Turning shoulder of a welding robot. Datum: vertical axis at the lower reducer's flange face; x forward, z up; mm.

- Lower reducer: pilot 198, eight M12 on 226. Above it turn a 172 gear, z 29 to 49, and a 56 pinion at x −110.
- The fixed base's rim stands round the lower reducer: 304 inside, 325 outside, top z 30.
- Pinion motor: face z 77, pilot 95, four M8 on 130.
- Shoulder axis along y, at x 150, z 195. Reducer on face y −18: pilot 182, twelve M10 on 220. Motor on face y 52: pilot 110, four M8 on 145. Peak torque 2.7 kN m.
- Harness rises through the centre in a 56 tube, with a 72 × 8 seal at z 55. A 36 conduit dives at x −195, at 45° through a clamp box with M5 at (−210, −63.5) and (−161, 60), z 77.
- End stop: a fixed finger at radius 172 to 192, top z −9, pushes with 27 kN.
- Gear rooms hold grease. 60 a year.

Two reducers, two motors and a gear room have to keep their places under 2.7 kN m, so they share one casting. Grey iron is stiff and cheap, and its weight sits low, where the shoulder motor need not lift it. It is sand-cast on its side, with cores for the rooms, and milled from four sides.

The gear room is 184 mm across, 6 mm clear of the wheel all round. The wall behind the shoulder motor is 22 mm thick: its M8 threads are 16 mm deep, and the tap drill runs to just under 20 mm without opening the grease room.

A lug at the front reaches down to z −23. It overlaps the stop finger by 14 mm and passes its force straight into the disc over the lower reducer. The rear deck has a slot 38 mm wide, through which the conduit dives.

The model, in build123d:

```python
"""Turret. Here z = 0 is the underside of the robot's base, 235 mm below the brief's datum."""

import functools
import math
from bisect import bisect
from collections import namedtuple
from itertools import accumulate
from build123d import *

CUT = Mode.SUBTRACT
FROM_BASE = (Align.CENTER, Align.CENTER, Align.MIN)
WAYS = {"+X": (1, 0, 0), "-X": (-1, 0, 0), "+Y": (0, 1, 0), "-Y": (0, -1, 0), "+Z": (0, 0, 1), "-Z": (0, 0, -1)}
PITCH = {3: 0.5, 4: 0.7, 5: 0.8, 6: 1, 8: 1.25, 10: 1.5, 12: 1.75, 16: 2, 20: 2.5, 22: 1}
TAP_DRILL = {3: 2.5, 4: 3.3, 5: 4.2, 6: 5, 8: 6.8, 10: 8.5, 12: 10.2, 16: 14, 20: 17.5}
LEAD = 0.5  # lead-in chamfer
MARK_D, MARK_DEPTH = 3, 2  # two such spots line up at each axis's zero


def facing(way, x=0, y=0, z=0):
    """A spot on a face: its z points out of the metal."""
    return Location(Plane((x, y, z), x_dir=WAYS["+Y" if way[1] == "X" else "+X"], z_dir=WAYS[way]))


def ring(spot, circle, count, start=0):
    return [spot * Rot(0, 0, start + 360 * k / count) * Pos(circle / 2, 0) for k in range(count)]


def lifted(spots, height):
    return [spot * Pos(0, 0, height) for spot in spots]


FLIP = Rot(180, 0, 0)
Servo = namedtuple("Servo", "side circle screw pilot shaft stub length flange watts torque grams")
SERVO_110 = Servo(110, 130, 8, 95, 19, 50, 200, 12, 1800, 6, 7800)
SERVO_130 = Servo(130, 145, 8, 110, 22, 55, 185, 12, 3000, 9.5, 11500)
PILOT_H = 3
Reducer = namedtuple("Reducer", "od flange circle count screw body depth out out_d out_circle out_count out_screw bore shaft tail in_d in_circle in_screw ratio grams")
CYCLO_100 = Reducer(250, 24, 226, 8, 12, 198, 22, 60, 160, 125, 8, 12, 60, 72, 31, 100, 82, 6, 36.75, 19500)
CYCLO_110 = Reducer(244, 22, 220, 12, 10, 182, 21, 67, 165, 105, 8, 12, 22, 40, 60, 40, 0, 0, 161, 17400)


def servo_screws(m, place=Location()):
    """On the face that carries the motor."""
    return ring(place * FLIP, m.circle, 4, 45)


def case_screws(r, place=Location()):
    return ring(place, r.circle, r.count, 180 / r.count)


SHOULDER = (150, 430)
BASE_H = 265
BASE_DECK = (153, 175)
J1_Z = BASE_DECK[1] + CYCLO_100.out
J1_CENTRES = 110
J1_PAD_Z = 312
GUARD_D = 56
SEAL_D = 72
SEAL_W = 8
SEAL_Z = 290
TURRET_DISC = [(0, J1_Z), (146, J1_Z), (146, 267), (164, 269), (165, 279), (159, 287), (120, 295), (0, 306)]
GEAR_ROOM_D, GEAR_ROOM_TOP, PINION_ROOM_D, PINION_ROOM_Z = 184, 290, 64, 260
J2_Y, J2_MOTOR_Y, J2_RING_D, MOTOR_PAD, PAD_RISE, MOTOR_WALL = -18, 52, 260, 132, 3, 22
LIFTING_CIRCLE, LIFTING_Z = 272, 291  # plugged threads for the transport bracket
J1_PORTS, J2_PORT_X, PORT_M = [(-15, -78), (-15, 78)], 78, 8  # grease in, out and vent
TURRET_NECK = [(272, -5, 172, -62, 142, 2.6, 0), (296, 5, 186, -50, 138, 2.6, 0), (318, 14, 210, -18, 118, 3, 0), (340, 22, 232, -12, 82, 3.5, 0), (364, 30, 248, -11, 48, 4, 0), (410, 45, 255, -10, 43, 4, 0)]
TURRET_LUG = [(208, 178, 201, -15, 15, 4, 0), (218, 176, 203, -18, 18, 4, 0), (248, 174, 206, -19, 19, 4, 0), (260, 172, 212, -25, 25, 4, 0), (272, 166, 221, -45, 45, 5, 0), (290, 150, 222, -48, 48, 5, 0), (299, 144, 220, -46, 46, 5, 0), (306, 140, 213, -39, 39, 5, 0)]
NECK_POCKET = ((56, 150), (14, 72), (275, 320))
RING_LIP, RING_LIP_Y, DISC_PAD = (50, 105, 14), (-48, 26), ((136, 287), (46, 26), (-40, -76))  # the lip over the J2 reducer: between two angles, and its width
LUG_EYE, LUG_Z = ((188, 240), (-33, 33), (277, 296)), (212, 303)
TURRET_TAIL = [(-226, -318, -276, -70, 62, 6, 0), (-170, -318, -272, -72, 68, 6, 0), (-100, -318, -272, -70, 68, 6, 0), (-44, -318, -274, -66, 66, 6, 0)]
CLAMP_BOX = ((-220, -170), (-72, 46), 52)
CONDUIT_D = 36
CONDUIT_SLOT = (-60, 40)
CONDUIT_Z = 252
UPRIGHT, LYING = Plane((0, 0, 0), x_dir=(0, 0, 1), z_dir=(0, 1, 0)), Plane((0, 0, 0), x_dir=(1, 0, 0), z_dir=(0, 1, 0))
J1_UNIT, J1_MOTOR = facing("-Z", z=J1_Z), facing("-Z", -J1_CENTRES, 0, J1_PAD_Z) * Rot(0, 0, -90)
J2_UNIT, J2_MOTOR = (facing("-Y", SHOULDER[0], y, SHOULDER[1]) * Rot(0, 0, 180) for y in (J2_Y, J2_MOTOR_Y))


def middle(span):
    return (span[0] + span[1]) / 2


def size(span):
    return span[1] - span[0]


def both(width, about=0):
    return about - width / 2, about + width / 2


TURRET_MARK = facing("+Y", 0, TURRET_DISC[3][0], BASE_H + 9)
J1_PORT_AT = [Pos(x, y, GEAR_ROOM_TOP + 8.5) for x, y in J1_PORTS]
LIFTING_AT = [spot for turn in (120, 240, 300) for spot in ring(Pos(0, 0, LIFTING_Z), LIFTING_CIRCLE, 1, turn)]
J2_PORT_AT = ring(facing("+Y", SHOULDER[0], J2_MOTOR_Y - PAD_RISE, SHOULDER[1]), 2 * J2_PORT_X, 4, 180)[:3]
CLAMP_BOX_SCREWS = [Pos(CLAMP_BOX[0][0] + 10, CLAMP_BOX[1][0] + 8.5, J1_PAD_Z), Pos(CLAMP_BOX[0][1] + 9, CLAMP_BOX[1][1] + 14, J1_PAD_Z)]


def block(x, y, z, r=0, along=Axis.Z, mode=Mode.ADD, at=Location()):
    """A block between two x, two y and two z; r rounds the edges that run along an axis."""
    with BuildPart() as piece:
        with Locations((middle(x), middle(y), middle(z))):
            Box(abs(size(x)), abs(size(y)), abs(size(z)))
        if r:
            fillet(piece.edges().filter_by(along) if along else piece.edges(), r)
    add(at * piece.part, mode=mode)


def rod(spots, d, low, high, mode=Mode.ADD):
    """A cylinder along the z of each spot."""
    with Locations(*lifted(spots if isinstance(spots, list) else [spots], min(low, high))):
        Cylinder(d / 2, abs(high - low), align=FROM_BASE, mode=mode)


def spun(profile, spot=Location(), mode=Mode.ADD):
    """An outline of (radius, height) revolved about the spot's z."""
    with BuildSketch(Plane(spot * Location(Plane.XZ))) as outline:
        Polygon(*profile, align=None)
    revolve(outline.sketch, Axis(spot), mode=mode)


def drill(spots, d, depth):
    rod(spots, d, -depth, 0, CUT)


def tap(spots, m, depth):
    """Blind threads, with the tap drill three pitches deeper."""
    drill(spots, m, depth)
    drill(spots, TAP_DRILL[m], depth + 3 * PITCH[m])


def bore(spot, d, depth):
    """A seat with its lead-in."""
    spun([(0, -depth), (d / 2, -depth), (d / 2, -LEAD), (d / 2 + LEAD, 0), (0, 0)], spot, CUT)


def mark(spots):
    rod(spots, MARK_D, -MARK_DEPTH, 2, CUT)


def shave(spot, stock, across, along, cast=False, mode=CUT):
    """Cuts a face at the spot. As cast, or with machining stock on it, it has a ridge along the spot's x, the parting, for draft."""
    rise = 0.02 * across / 2 if stock or cast else 0
    with BuildSketch(Plane(spot * Pos(along[0], 0) * Location(Plane.YZ))) as outline:
        Polygon((-across / 2, stock), (0, stock + rise), (across / 2, stock), (across / 2, 200), (-across / 2, 200), align=None)
    extrude(outline.sketch, size(along), dir=Plane(spot).x_dir, mode=mode)


def section(x, y0, y1, z0, z1, n, mid, slope):
    """The outline across X at x: y0 to y1 wide at height mid, z0 to z1 high. n: 2 an ellipse, 6 nearly square. Both halves lean in by slope, the draft."""
    y, half, edges = (y0 + y1) / 2, (y1 - y0) / 2, []
    for high, power in zip((z1 - mid, z0 - mid), n):
        lean = min(slope * abs(high), 0.6 * half)
        turns = [k * math.pi / 400 for k in range(401)]
        rise = [abs(math.sin(t)) ** (2 / power) if 0 < k < 400 else 0 for k, t in enumerate(turns)]
        fine = [Vector(x, y + (half - lean * r) * math.copysign(abs(math.cos(t)) ** (2 / power), math.cos(t)), mid + high * r) for t, r in zip(turns, rise)]
        run = [0, *accumulate((b - a).length for a, b in zip(fine, fine[1:]))]
        spots = [(bisect(run, s := run[-1] * k / 12) - 1, s) for k in range(1, 12)]
        points = [fine[0], *(fine[i] + (fine[i + 1] - fine[i]) * ((s - run[i]) / (run[i + 1] - run[i])) for i, s in spots), fine[-1]]
        ways = [Vector(0, -lean, way * high).normalized() * (run[-1] / 12) for way in (1, -1)]
        edges.append(Edge.make_spline(points, ways, parameters=list(range(13)), scale=False))
    return Wire(edges)


def rounded(s, depth, how):
    """Rows that close the end s over depth: a "dome", a barrel about "y" or "z", or "flat" with an edge of that radius."""
    x, y0, y1, z0, z1, n, mid = s
    y, out = (y0 + y1) / 2, []
    for f in (0.12, 0.2, 0.3, 0.4, 0.5, 0.6, 0.7, 0.8, 0.87, 0.93, 0.97, 0.99, 1):
        fy, fz = {"dome": (f, f), "y": (1 - (1 - f) ** 4 * 0.6, f), "z": (f, 1 - (1 - f) ** 4 * 1.3), "flat": (1, 1)}[how]
        edge = abs(depth) * (1 - f) * (how == "flat")
        out.append((x + depth * (1 - math.sqrt(1 - f * f)), y + (y0 - y) * fy + edge, y + (y1 - y) * fy - edge, mid + (z0 - mid) * fz + edge, mid + (z1 - mid) * fz - edge, n, mid))
    return out


def even(rows):
    """Rows at even steps, on curves that pass through the given ones and never overshoot them."""
    flat = [(*r[:5], *(r[5] if isinstance(r[5], tuple) else (r[5], r[5])), r[6]) for r in rows]
    steps = [math.hypot(b[0] - a[0], max(abs(v - u) for u, v in zip(a[1:5], b[1:5]))) for a, b in zip(flat, flat[1:])]
    rates = [[(v - u) / h for u, v in zip(a, b)] for a, b, h in zip(flat, flat[1:], steps)]
    slopes = [rates[0], *([2 * p * q / (p + q) if p * q > 0 else 0 for p, q in zip(a, b)] for a, b in zip(rates, rates[1:])), rates[-1]]
    out, count = [], min(max(round(sum(steps) / 15), 20), 40)
    for i in range(count):
        s, k = i * sum(steps) / (count - 1), 0
        while k < len(steps) - 1 and s > steps[k]:
            s, k = s - steps[k], k + 1
        t, h = s / steps[k], steps[k]
        r = [(1 + 2 * t) * (1 - t) ** 2 * a + t * (1 - t) ** 2 * h * p + t * t * (3 - 2 * t) * b + t * t * (t - 1) * h * q for a, b, p, q in zip(flat[k], flat[k + 1], slopes[k], slopes[k + 1])]
        out.append((*r[:5], (r[5], r[6]), r[7]))
    return out


def body(rows, wall=0, start=None, end=None, draft=1.5, at=Plane.XY):
    """A smooth solid along X through rows (x, y0, y1, z0, z1, n, mid). start, end: (depth, how) closes that end. With wall: the room inside."""
    if wall:
        slope = lambda k, i: (rows[min(k + 1, len(rows) - 1)][i] - rows[max(k - 1, 0)][i]) / (rows[min(k + 1, len(rows) - 1)][0] - rows[max(k - 1, 0)][0])
        rows = [(r[0], *(r[i] + wall * math.hypot(1, slope(k, i)) * (1 if i % 2 else -1) for i in range(1, 5)), *r[5:]) for k, r in enumerate(rows)]
    for way, how in ((1, start), (-1, end)):
        if how:
            first, rest = (rows[0], rows[1:]) if way > 0 else (rows[-1], rows[-2::-1])
            rows = (rounded((first[0] + way * wall, *first[1:]), way * max(how[0] - wall, 1), how[1]) + rest)[::way]
    rows = even(rows)
    near = [(rows[max(k - 1, 0)], rows[min(k + 1, len(rows) - 1)]) for k in range(len(rows))]
    steep = [min(math.hypot(1, max(abs(b[1] - a[1]), abs(b[2] - a[2])) / (b[0] - a[0])), 4) for a, b in near]
    return Solid.make_loft([at * section(*r, math.tan(math.radians(draft)) * s) for r, s in zip(rows, steep)])


@functools.cache
def turret_skin(stock=0):
    r, back = J2_RING_D / 2, J2_MOTOR_Y - PAD_RISE
    with BuildPart() as skin:
        add(body(TURRET_LUG, at=UPRIGHT))
        shave(facing("-Z", z=LUG_Z[0]), 0, 40, (0, 300), True)
        shave(facing("+Z", z=LUG_Z[1]), 0, 120, (0, 300), True)
        spun([(radius, z - 8 * (z == J1_Z)) for radius, z in TURRET_DISC])
        shave(J1_UNIT, stock, 300, both(300))
        spun([(0, J2_Y - stock), (r - 4, J2_Y - stock), (r - 3.6, -6), (r - 0.6, -3), (r, 0), (r - 1.2, back - 10), (r - 4, back - 3), (r - 11, back), (0, back)], facing("+Y", SHOULDER[0], 0, SHOULDER[1]))
        add(body(TURRET_NECK, start=(10, "y"), at=UPRIGHT))
        for y in RING_LIP_Y:
            with BuildSketch(Plane(facing("-Y", SHOULDER[0], 0, SHOULDER[1]))):
                SlotArc(Edge.make_circle(r, start_angle=RING_LIP[0], end_angle=RING_LIP[1]), RING_LIP[2])
            extrude(amount=-y, taper=1.5)
        (x, z), pad, (root, face) = DISC_PAD
        with BuildSketch(Plane(facing("-Y", x, root, z))):
            RectangleRounded(*pad, 10)
        extrude(amount=root - face, taper=3)
        spun([(0, stock), (r - 3, stock), (r - 1, 80), (0, 80)], J2_UNIT, CUT)
        block(both(MOTOR_PAD), both(MOTOR_PAD), (-stock, 8), 8, at=J2_MOTOR)
        add(body(TURRET_TAIL, start=(16, "y"), end=(16, "y"), at=LYING))
    return skin.part


@functools.cache
def turret_rooms(stock=0):
    """The J1 gear room, the J2 grease room and the eye in the stop lug."""
    pilot, seat = CYCLO_100.body / 2 - stock, J1_Z + CYCLO_100.depth + 1 - stock
    with BuildPart() as gears:
        spun([(0, J1_Z - 9), (pilot, J1_Z - 9), (pilot, seat), (GEAR_ROOM_D / 2, seat), (GEAR_ROOM_D / 2, GEAR_ROOM_TOP - 4), (GEAR_ROOM_D / 2 - 4, GEAR_ROOM_TOP), (0, GEAR_ROOM_TOP)])
        block(*NECK_POCKET, 10, None)
        rod(Pos(-J1_CENTRES, 0), PINION_ROOM_D, PINION_ROOM_Z, J1_PAD_Z + 20)
    pilot, seat, motor = CYCLO_110.body / 2 - stock, -CYCLO_110.depth - 1 + stock, J2_Y - J2_MOTOR_Y
    with BuildPart() as grease:
        spun([(0, 9), (pilot, 9), (pilot, seat), (pilot + stock - 6, seat), (pilot + stock - 6, motor + MOTOR_WALL + 6), (pilot + stock - 12, motor + MOTOR_WALL), (SERVO_130.pilot / 2 - stock, motor + MOTOR_WALL), (SERVO_130.pilot / 2 - stock, motor - 9), (0, motor - 9)], J2_UNIT)
    with BuildPart() as eye:
        block(*LUG_EYE, 6, Axis.X)
    return gears.part, grease.part, eye.part


with BuildPart() as turret:
    add(turret_skin())
    add(turret_rooms(), mode=CUT)
    block((-240, -38), both(170), (J1_PAD_Z, J1_PAD_Z + 10), mode=CUT)
    bore(J1_MOTOR * FLIP, SERVO_110.pilot, PILOT_H + 2)
    bore(facing("-Z", z=SEAL_Z), SEAL_D, SEAL_W)
    rod(Location(), GUARD_D + 4, SEAL_Z, J1_PAD_Z + 30, CUT)
    block(both(CONDUIT_D + 2, middle(CLAMP_BOX[0])), CONDUIT_SLOT, (CONDUIT_Z, J1_PAD_Z), 12, mode=CUT)
    rod(J1_PORT_AT + J2_PORT_AT, PORT_M, -24, 6, CUT)
    rod(LIFTING_AT, PORT_M, -16, 4, CUT)
    drill(LIFTING_AT, TAP_DRILL[PORT_M], LIFTING_Z - J1_Z + 10)
    bore(J1_UNIT, CYCLO_100.body, 2)
    bore(J2_UNIT, CYCLO_110.body, 2)
    bore(J2_MOTOR * FLIP, SERVO_130.pilot, 2)
    tap(case_screws(CYCLO_100, J1_UNIT), CYCLO_100.screw, 20)
    tap(case_screws(CYCLO_110, J2_UNIT), CYCLO_110.screw, 22)
    tap(servo_screws(SERVO_110, J1_MOTOR), SERVO_110.screw, 16)
    tap(servo_screws(SERVO_130, J2_MOTOR), SERVO_130.screw, 16)
    tap(CLAMP_BOX_SCREWS, 5, 12)
    mark(TURRET_MARK)

result = turret.part
```
